A flywheel swings 86° between two end positions, and this part on its face works four roller switches. Two report position; two cut a coil's current.

Angles are from the flywheel's crank pin, counter-clockwise as one looks at its face; distances are from that face, in mm.
- Rollers: 3.2 wide, at 22.9 (position) and 12.6 (cut-off). Free, they touch a circle of radius 22; levers travel 3.0.
- One pair stands at 137° in the first end position and at 223° in the second, the other at 47° and at 133°.
- Position switches are pressed only near their end. Cut-off switches stay pressed for the first 28° of a throw and are free by 38°.
- Flywheel: M4 threads at radius 14.7, 90° either side of the pin. The 6 mm crank pin, at radius 24, must not slip out on this side.
- Shaft: 14. A fixed bearing boss, 26 across, faces the flywheel; its flange begins at 14.5 and takes thrust.
- 3,000 a year.

The bearing boss stands where the cam tracks must be, so the cam is a cup, 26 mm deep, that turns round it. The inside is 40 mm across, clear of the 26 mm boss. Glass-filled PBT is injection-moulded, which gives both tracks, hub and pin guard in one piece.

Both lobes centre on 135°, midway between the rollers' places at 137° and 133°, so one lobe serves both ends. They rise 2.8 mm, inside the levers' 3.0. The narrow one is 12° wide on top, for position. The wide one reaches 30° each way: a roller leaves its top after 28°, and the 10° ramp ends at 38°. It stops 17.7 mm from the flywheel, between the two rows of rollers.

A hub 14 mm long leaves 0.5 mm of play to the bearing flange. Two screws hold the 2 mm floor. A small ear on the rim reaches radius 25 and covers most of the crank pin's end.

The part in FreeCAD (millimetres):

```python
"""Cam. The wide lobe works the coil's cut-off switches, the narrow one the position switches; the hub runs against the main bush."""

from math import cos, degrees, radians, sin, tan
import FreeCAD as App
import Part
from FreeCAD import Vector

CLEAR = {3: 3.4, 4: 4.5, 5: 5.5, 6: 6.6}  # clearance holes by thread
FRAME_T = 3
DRAFT, ROOT_R = 0.6, 0.6  # degrees; the radius of the mouldings' inside corners
END_PLAY = 0.5
ARM_UTILITY, ARM_GENERATOR, WIPE = 160, 90, 8  # degrees: the two places of the contacts that the shaft drives, and how far it turns on past each
SWING = ARM_UTILITY - ARM_GENERATOR + 2 * WIPE
MAIN_BUSH = (14, 16, 12, 22)
MAIN_BOSS = (26, 22, 17)
BUSH_FLANGE = 1
CRANK = 24
CRANK_ANGLE = SWING / 2
WEIGHT_T = 21
SOLENOID_W = -46
WEIGHT_RIGHT = SOLENOID_W + WEIGHT_T / 2
WEIGHT_SCREW_R = 14.7
CAM_R, CAM_LIFT, CAM_WALL, CAM_L, CAM_HUB, CAM_RAMP, CAM_EAR = 22, 2.8, 2, 26, 19, 10, 6
CAM_LOBE_ANGLE, CUTOFF_LOBE, POSITION_LOBE = 178, 30, 6  # the lobes' middle in the first end position, from the crank pin's place at mid-swing; half the width of each lobe's top; the coil is cut off about 10 degrees before mid-swing
MICRO_T = 10.3  # body thickness
MICRO_SHEET = 1.5
MOUNT_T = 3
MICRO_W = -FRAME_T - MOUNT_T - MICRO_SHEET
UP = Vector(0, 0, 1)


def polar(radius, angle, z=0):
    """The point at radius along a ray, at height z."""
    return Vector(radius * cos(radians(angle)), radius * sin(radians(angle)), z)


def draft(height):
    """How far a drafted wall leans over this height."""
    return height * tan(radians(DRAFT))


def span(x0, x1, y0, y1, radius, z=0):
    """A rectangular wire with rounded corners."""
    corners = [
        (Vector(x1 - radius, y1 - radius, z), 0),
        (Vector(x0 + radius, y1 - radius, z), 90),
        (Vector(x0 + radius, y0 + radius, z), 180),
        (Vector(x1 - radius, y0 + radius, z), 270),
    ]
    edges = []
    for i, (centre, angle) in enumerate(corners):
        a, b, c = [centre + polar(radius, angle + t) for t in (0, 45, 90)]
        following, start = corners[(i + 1) % 4]
        edges.append(Part.Arc(a, b, c).toShape())
        edges.append(Part.LineSegment(c, following + polar(radius, start)).toShape())
    return Part.Wire(edges)


def low_arc(start, end, z):
    """The low track's outline between two angles, at this height."""
    r = CAM_R - draft(z)
    return Part.Arc(polar(r, start, z), polar(r, (start + end) / 2, z), polar(r, end, z)).toShape()


def lobe_sides(half, z0, z1):
    """The ramps of a lobe about +x, run on until they meet, and the drafted corners at their feet."""
    low = polar(CAM_R, half + CAM_RAMP)
    ramp = polar(CAM_R + CAM_LIFT, half) - low
    ramp.normalize()
    inward = Vector(ramp.y, -ramp.x, 0)
    feet = [low + inward * draft(z) + UP * z for z in (z0, z1)]
    peaks = [p - ramp * (p.y / ramp.y) for p in feet]
    side = Part.Face(Part.makePolygon([feet[0], peaks[0], peaks[1], feet[1], feet[0]]))
    turn = degrees(inward.getAngle(low * -1))
    corner = Part.LineSegment(feet[0], feet[1]).toShape().revolve(low, UP, -turn)
    faces = [side, corner]
    return faces + [f.mirror(Vector(0, 0, 0), Vector(0, 1, 0)) for f in faces]


def cap(lobes, arcs, z):
    """The flat face between the lobes' sides and the low track's arcs at this height."""
    edges = [
        e for f in lobes for e in f.Edges
        if not e.Degenerated and all(abs(v.Z - z) < 1e-4 for v in e.Vertexes)
    ]
    return Part.Face(Part.Wire(Part.sortEdges(edges + arcs)[0]))


def cam_tracks(step):
    """The low track and both lobes; the wide lobe ends at the step."""
    mid, top = CAM_LOBE_ANGLE - CRANK_ANGLE, CAM_R + CAM_LIFT

    # low track, clear of the narrow lobe and, below the step, of the wide one
    narrow, wide = POSITION_LOBE + CAM_RAMP, CUTOFF_LOBE + CAM_RAMP
    line = Part.LineSegment(polar(CAM_R, narrow), polar(CAM_R - draft(CAM_L), narrow, CAM_L)).toShape()
    low = line.revolve(Vector(0, 0, 0), UP, 360 - 2 * narrow)
    wedge = Part.makeCylinder(CAM_R + 1, step + 1, Vector(0, 0, -1), UP, 2 * wide)
    low = low.cut(wedge.rotated(Vector(0, 0, 0), UP, -wide))

    cutoff = lobe_sides(CUTOFF_LOBE, 0, step)
    position = lobe_sides(POSITION_LOBE, step, CAM_L)
    caps = [
        cap(cutoff, [low_arc(wide, 360 - wide, 0)], 0),
        cap(cutoff + position, [low_arc(narrow, wide, step), low_arc(-wide, -narrow, step)], step),
        cap(position, [low_arc(narrow, 360 - narrow, CAM_L)], CAM_L),
    ]
    shell = Part.makeCompound(low.Faces + cutoff + position + caps)
    shell.sewShape()
    body = Part.makeSolid(shell.Shells[0]).rotated(Vector(0, 0, 0), UP, mid)

    # tops of the lobes
    return body.common(Part.makeCone(top + draft(1), top - draft(CAM_L + 1), CAM_L + 2, Vector(0, 0, -1)))


WEIGHT_SCREWS = [(0, s * WEIGHT_SCREW_R) for s in (1, -1)]
MAIN_BUSH_W = -FRAME_T - MAIN_BOSS[2]

hub = MAIN_BUSH_W - BUSH_FLANGE - END_PLAY - WEIGHT_RIGHT
cam = cam_tracks(MICRO_W - MICRO_T - WEIGHT_RIGHT)

# ear
lean = draft(CAM_WALL)
ear = Part.makeLoft([
    span(CAM_R - CAM_WALL, CRANK + 1, -CAM_EAR / 2, CAM_EAR / 2, ROOT_R),
    span(CAM_R - CAM_WALL + lean, CRANK + 1 - lean, -CAM_EAR / 2 + lean, CAM_EAR / 2 - lean, ROOT_R - lean, CAM_WALL),
], True, True)
cam = cam.fuse(ear).removeSplitter()

# hollow around the hub, with rounded roots
hollow_r = CAM_R - CAM_WALL
hollow = Part.makeCone(hollow_r, hollow_r + draft(CAM_L), CAM_L, Vector(0, 0, CAM_WALL))
hollow = hollow.cut(Part.makeCone(CAM_HUB / 2, CAM_HUB / 2 - draft(hub), hub))
roots = [e for e in hollow.Edges if all(abs(v.Z - CAM_WALL) < 1e-4 for v in e.Vertexes)]
cam = cam.cut(hollow.makeFillet(ROOT_R, roots))

# bore
bore_r = MAIN_BUSH[0] / 2 + 0.05
cam = cam.cut(Part.makeCone(bore_r, bore_r + draft(hub), hub))

for x, y in WEIGHT_SCREWS:
    cam = cam.cut(Part.makeCylinder(CLEAR[4] / 2, CAM_WALL, Vector(x, y, 0)))

result = cam
Part.show(result)
```
